At the head of an upright aluminium mast, a gearmotor drives the head shaft by a short toothed belt, and this part holds the motor. From the shaft's axis, the motor's axis is 95 mm to the side at the same height. Motor face and mast front lie in one plane. The motor weighs 3.4 kg and has four M6 threads on a 73.5 mm square and a 12 mm shaft. The mast has a T-slot for M6, 30 mm to the side, free from 100 to 345 mm below the shaft, where the trolley's end buffer sits. The shaft's bearing cheek has a straight edge 22.2 mm to the side, from 22 mm above to 76 mm below the axis. The belt runs 13.5 mm in front of the plane, up to 27.3 mm above and below the axes, pulls with 420 N or more, and must be tightened in place. Yearly need: 12.

The danger here is the belt's pull. It acts 125 mm above two screws that can only stand in one slot, 30 mm apart. Held by those alone, 420 N would put 420 × 140 / 30 = 1,960 N sideways on the upper one and 420 × 110 / 30 = 1,540 N the other way on the lower, and the plate would creep round.

So I let the plate's edge butt against the bearing cheek at the height of the belt. The pull then goes straight into the cheek as compression, and the two screws, 110 and 140 mm below the shaft, only hold the plate to the mast.

It is flat 6.35 mm 6061-T6, laser-cut in one pass: a foot on the slot that widens to a 100 mm field for the motor, with a 24 mm hole for its shaft. The motor's holes are slots 14 mm long, which gives 7.4 mm of travel for tightening. Their screws lie 36.75 mm above and below the axis, outside the belt's runs, so a key reaches them with the belt on.

The model, in FreeCAD:

```python
"""Motor plate, seen from the front: x runs from the mast's middle, y up from the floor, and z = 0 is the mast's front. The head shaft's axis is at x = -15, y = 3300."""

import FreeCAD as App
import Part
from FreeCAD import Vector

PLATE_6 = 6.35
CLEAR = {3: 3.4, 4: 4.5, 5: 5.5, 6: 6.6, 8: 9, 10: 11, 12: 14}
MAST_SLOT = 15
PULLEY_ZS = (730, 3300)
MOTOR_X = 80
CHEEK_WIDTH = 44.45
CHEEK_NOSE = 22
MOTOR_PLATE_ZS, MOTOR_FRAME, MOTOR_BOLTS = (3160, 3190), 90, 36.75  # the gearmotor has a 90 frame, with four M6 on a 104 circle


def pierce(shape, points, d, thickness):
    """Holes through a plate that lies on the XY plane."""
    return shape.cut([Part.makeCylinder(d / 2, thickness, Vector(x, y, 0)) for x, y in points])


def outline(points, thickness, radius):
    """A plate on the XY plane, with its corners rounded."""
    corners = [Vector(x, y, 0) for x, y in points]
    solid = Part.Face(Part.makePolygon(corners + corners[:1])).extrude(Vector(0, 0, thickness))
    upright = [e for e in solid.Edges if abs(e.CenterOfMass.z - thickness / 2) < 1e-4]
    return solid.makeFillet(radius, upright)


def slot(x, y, length, width, thickness):
    """A round-ended slot along x, centred on (x, y)."""
    r = width / 2
    a = length / 2 - r
    wire = Part.Wire([
        Part.LineSegment(Vector(x - a, y - r, 0), Vector(x + a, y - r, 0)).toShape(),
        Part.Arc(Vector(x + a, y - r, 0), Vector(x + a + r, y, 0), Vector(x + a, y + r, 0)).toShape(),
        Part.LineSegment(Vector(x + a, y + r, 0), Vector(x - a, y + r, 0)).toShape(),
        Part.Arc(Vector(x - a, y + r, 0), Vector(x - a - r, y, 0), Vector(x - a, y - r, 0)).toShape(),
    ])
    return Part.Face(wire).extrude(Vector(0, 0, thickness))


def square(half):
    return [(x, y) for x in (-half, half) for y in (-half, half)]


low, high, z, half = MOTOR_PLATE_ZS[0] - 14, MOTOR_PLATE_ZS[1] + 14, PULLEY_ZS[1], MOTOR_FRAME / 2 + 5
butt = CHEEK_WIDTH / 2 - MAST_SLOT  # this edge is set against the head's cheek and takes the drive belt's pull
plate = outline([(2, low), (45, low), (MOTOR_X + half, z - half), (MOTOR_X + half, z + half), (MOTOR_X - half, z + half), (butt, z + CHEEK_NOSE + 2), (butt, high + 10), (2, high)], PLATE_6, 3)
plate = plate.cut([slot(MOTOR_X + x, z + dz, 14, CLEAR[6], PLATE_6) for x, dz in square(MOTOR_BOLTS)])
plate = pierce(plate, [(MOTOR_X, z)], 24, PLATE_6)
plate = pierce(plate, [(MAST_SLOT, z) for z in MOTOR_PLATE_ZS], CLEAR[6], PLATE_6)

result = plate
Part.show(result)
```
